- A driver climbs into a loader's cab from the front, and needs a hold on each side of the door.
- It goes on the flat front of a 50 mm square steel post. Heights below run along the post from the cab floor.
- On the hinge side, door hinges take up heights 165 to 215 and 750 to 800 mm. Their barrels reach to 25 mm from the post's outer edge.
- The open door stands out from the cab beside the handle, so the grip must stay over the post's outer half.
- One person's pull: 1 kN in the middle, straight out.
- Gloves, mud, rain.
- 20 a year; left and right may be the same.

A gloved hand needs a round grip and space behind it. I bend one piece of 20 x 2 mm tube in S235 into a bow and weld both ends to the post, so there are no joints to work loose.

The legs stand at heights of 290 and 650 mm, between the two hinges. The tube's centre lies 100 mm out, which leaves 90 mm behind it for the glove. Bends of 45 mm radius suit a simple bender and leave 270 mm of straight grip.

If the legs gave no help at all, a pull of 1 kN over 360 mm would bend the middle with 90 N m. The tube's 0.46 cm3 takes that at 194 MPa, below its yield of 235; the welded legs lower it further. That holds whichever way the grip is pulled.

This bow goes on the post's front on the latch side only. On the hinge side it would fail there: the door opens to 90 degrees on hinges further in than the grip, so it would stand between the driver and the handle and leave him one hold instead of two. That side's bow goes inside the cab, on the middle of the post's back at the same heights. Straight back, its grip would lie 11 mm from the side glass, too close for a glove, so it leans 30 degrees towards the doorway, with its ends cut to suit. The grip then lies just beside the opening, 60 mm from the glass and 77 mm from the post. That makes two pieces, ten of each a year. The model below shows the inner one; without the lean it is the front one.

The lean puts the inner grip 50 mm to one side of its feet. A pull of 1 kN straight out therefore adds 25 N m at each foot, or 54 MPa, well away from the peak in the middle.

The brief puts the handle on the post's front and its grip over the outer half, but on the hinge side no grip there can be reached past the open door. I ask the lead engineer to accept the post's back for that one, and a grip that leans off the outer half towards the doorway. The door opens outward, so it stays clear of this grip.

The side glass is fitted from inside the cab, and straight in it would meet the inner bow. I ask the cab's designer to have it put in front edge first, behind the bow at about 25 degrees, and then swung home.

The part in build123d (millimetres):

```python
"""Grab handles: one for the post's front on the latch side, one for the post's back on the hinge side.

y runs up the post from the cab floor, z straight out from the face that the handle stands on.
"""

from functools import cache
from build123d import *

TUBE_WALL = 2
HANDLE_SPAN = (290, 650)
HANDLE_OUT = 100
HANDLE_D = 20
HANDLE_R = 45
HANDLE_LEAN = 30  # of the inner handle, towards the doorway


def bent_tube(points, diameter, wall, radius):
    with BuildPart() as tube:
        with BuildLine() as path:
            FilletPolyline(*points, radius=radius)
        with BuildSketch(Plane(points[0], z_dir=Vector(points[1]) - Vector(points[0]))):
            Circle(diameter / 2)
            if wall:
                Circle(diameter / 2 - wall, mode=Mode.SUBTRACT)
        sweep(path=path.wire())
    return tube.part


def handle_path():
    foot = -HANDLE_D / 2  # the legs start too long, and are cut off at the post
    return [(0, HANDLE_SPAN[0], foot), (0, HANDLE_SPAN[0], HANDLE_OUT), (0, HANDLE_SPAN[1], HANDLE_OUT), (0, HANDLE_SPAN[1], foot)]


@cache
def make_grab_handle(lean=0):
    bow = Rot(0, lean, 0) * bent_tube(handle_path(), HANDLE_D, TUBE_WALL, HANDLE_R)
    with BuildPart() as handle:
        add(bow)
        split(bisect_by=Plane.XY, keep=Keep.TOP)
    return handle.part


# The inner handle; make_grab_handle() gives the front one
result = make_grab_handle(HANDLE_LEAN)
```
